A thin shaft carries the last axis's drive through a robot's forearm, inside another turning shaft. Positions run from the point where its axis crosses that of its front gear's mate.

- Front: mitre gear, bore 10, its back at 23, held by a 2 mm spring pin at 19. The shaft may start no nearer than 8.
- Needle bearings without inner rings, bore 10: at 24 to 36 and 377 to 389. Between them the outer shaft's bore is 11.
- Rear: a shim, drawn 1 thick but chosen at fitting from 0.2 to 1.8 to set the gears' mesh, then a ball bearing 8 × 16 × 5 from 476.75, then a pulley of bore 8 from 481.75 to 497.25 with a key 2 × 2 × 12. An M3 end screw with a washer clamps all of these.
- Torque 0.85 N m at peak; up to 5,500 rpm.
- 400 a year.

The needles roll directly on this shaft, so its surface must be hard and ground. Hardened precision shafting of 10 mm comes that way. The shaft is 487.25 mm long, and only its ends are hard turned.

The rear end steps down to 7.98 mm at 475.75. That shoulder takes the shim, and the end screw pulls pulley, bearing and shim against it. From shoulder to end the shaft measures 20.5 mm, as much as bearing and pulley together, so it ends inside the pulley by the shim's thickness: 1 mm with the shim drawn, and still 0.2 mm with the thinnest. The washer thus presses on the pulley with every shim. An end only 0.5 mm longer would stand 0.3 mm proud with the thinnest shim, and the washer would bear on the shaft and leave pulley and bearing unclamped. The bearing's 0.02 mm play takes retaining compound. A seat 1.2 deep holds the key, and a cross hole of 2 mm takes the gear's pin.

Speed is the real test. Over 353 mm between the needles' centres, a 10 mm steel shaft starts to whirl near 9,800 rpm, well above 5,500. Torque hardly counts: 16 × 0.85 / (π × 0.008³) gives 8.5 MPa in the thin end, before the keyseat's notch.

The model, in build123d:

```python
"""Turn shaft."""

import math
from collections import namedtuple
from build123d import *

FOREARM_LENGTH = 770
X, Y, Z = Vector(1, 0, 0), Vector(0, 1, 0), Vector(0, 0, 1)
DRILL_POINT = 118
PITCH = {3: 0.5, 4: 0.7, 5: 0.8, 6: 1, 8: 1.25, 10: 1.5, 12: 1.75, 16: 2}
BOND = 0.02  # play at a small bearing's ring, for retaining compound
KEYWAY = {2: (1.2, 1), 3: (1.8, 1.4), 5: (3, 2.3), 6: (3.5, 2.8), 8: (4, 3.3)}  # DIN 6885, by the key's width: depth in the shaft and in the hub
Holes = namedtuple("Holes", "at out d depth kind lead fine", defaults=("drill", 0, 0))


def frame(at, z, x=None):
    """A place with its z axis given."""
    z = Vector(z).normalized()
    x = Vector(x) if x is not None else Y if abs(z.X) > 0.9 else X
    return Plane(at, x - z * x.dot(z), z).location


def seats(holes, grip=0):
    """Where the heads of the screws for these holes bear."""
    return [frame(Vector(at) + holes.out * grip, holes.out) for at in holes.at]


def run_out(d):
    """How far a tap drill goes beyond the thread."""
    return 2 * PITCH[d]


def cut_holes(table):
    """Cuts a table of holes into the part that is being built."""
    cutters = []
    for holes in table.values():
        r, lead = holes.d / 2, holes.lead
        section = [(0, 0), *([(r + lead, 0), (r, -lead)] if lead else [(r, 0)]), (r, -holes.depth)]
        if holes.kind == "tap":
            core = r - PITCH[holes.d] / 2
            section += [(core, -holes.depth), (core, -holes.depth - run_out(holes.d))]
        point = r / math.tan(math.radians(DRILL_POINT / 2)) if holes.kind == "blind" else 0
        cutter = Solid.revolve(polygon([*section, (0, section[-1][1] - point)], Plane.XZ), 360, Axis.Z)
        cutters += [place * cutter for place in seats(holes)]
    if cutters:
        add(cutters, mode=Mode.SUBTRACT)


def polygon(points, plane=Plane.XY):
    return Face(Wire.make_polygon([plane.from_local_coords(p) for p in points]))


def steps(start, *lands, edge=0.5):
    """A turned contour as (radius, z): from start, each land is (diameter, where it ends). edge breaks the outside corners; in a bore it is negative."""
    points, z = [], start
    for k, (d, end) in enumerate(lands):
        for other, at, inward in ((k - 1, z, 1), (k + 1, end, -1)):
            proud = edge and (not 0 <= other < len(lands) or (d - lands[other][0]) / edge > 2.5)
            points += ([(d / 2 - edge, at), (d / 2, at + inward * abs(edge))][::inward] if proud else [(d / 2, at)])
        z = end
    return points


def half_section(outside, inside=None):
    return polygon([*outside, *(inside or [(0, outside[0][1]), (0, outside[-1][1])])[::-1]], Plane.XZ)


def turned(outside, inside=None, holes=None):
    with BuildPart() as piece:
        revolve(half_section(outside, inside), Axis.Z)
        cut_holes(holes or {})
    return piece.part


def key_seat(shaft, key, middle):
    return frame((shaft / 2 - KEYWAY[key[0]][0], 0, middle), X, Z)


def make_key(wide, high, long):
    with BuildPart() as key:
        with BuildSketch():
            SlotOverall(long, wide)
        extrude(amount=high)
    return key.part


BELT_PITCH = 3
Stage = namedtuple("Stage", "x teeth belt hand")
STAGES = [Stage(237, 60, 115, 1), Stage(209, 40, 106, -1), Stage(195, 40, 84, 0)]


def pitch_radius(teeth):
    return teeth * BELT_PITCH / (2 * math.pi)


def belt_centres(first, second, belt):
    straight = BELT_PITCH * (belt - (first + second) / 2) / 4
    return straight + math.sqrt(straight**2 - (pitch_radius(first) - pitch_radius(second)) ** 2 / 2)


PULLEY_FACE = 11
TURN_SHAFT_D = 10
CROSS_SHAFT_D = 8
TURN_KEY = (2, 2, 12)
SMALL_BEARING = (8, 16, 5)
HALF_FACE = PULLEY_FACE / 2
LOCATING_BEARING = (1.5 - HALF_FACE, 1.5 - HALF_FACE + SMALL_BEARING[2])
WRIST_PULLEY = 32
WRIST_BELT = 88
WRIST_SLACK = 1.5  # of each side belt's length, for its roller to take up
CROSS = WRIST_SLACK / 2 - belt_centres(WRIST_PULLEY, WRIST_PULLEY, WRIST_BELT)
GEAR_BACK = 23
GEAR_PIN = 19
PIN_D = 2
TURN_SHIM = (8, 12, 1)
CROSS_JOURNAL = CROSS_SHAFT_D - BOND
BEND_SHAFT = (GEAR_BACK + 1, FOREARM_LENGTH + CROSS - STAGES[1].x - LOCATING_BEARING[1])
TURN_SHAFT = (9, FOREARM_LENGTH + CROSS - STAGES[2].x + HALF_FACE - TURN_SHIM[2])  # it ends inside the pulley by the shim's thickness, so the washer clamps with any shim
TURN_SHOULDER = BEND_SHAFT[1] - TURN_SHIM[2]
TURN_SHAFT_OUT = steps(TURN_SHAFT[0], (TURN_SHAFT_D, TURN_SHOULDER), (CROSS_JOURNAL, TURN_SHAFT[1]), edge=0.35)
TURN_KEY_SEAT = key_seat(CROSS_SHAFT_D, TURN_KEY, (BEND_SHAFT[1] + SMALL_BEARING[2] + TURN_SHAFT[1]) / 2)


def pin_hole(z, d):
    return Holes([(d / 2, 0, z)], X, PIN_D, d)


TURN_SHAFT_HOLES = {"gear pin": pin_hole(GEAR_PIN, TURN_SHAFT_D), "end screw": Holes([(0, 0, TURN_SHAFT[1])], Z, 3, 7.5, "tap")}
blank = turned(TURN_SHAFT_OUT, None, TURN_SHAFT_HOLES)
seat = TURN_KEY_SEAT
key = TURN_KEY

pocket = seat * make_key(*key)
with BuildPart() as shaft:
    add(blank)
    add(pocket, mode=Mode.SUBTRACT)

result = shaft.part
```
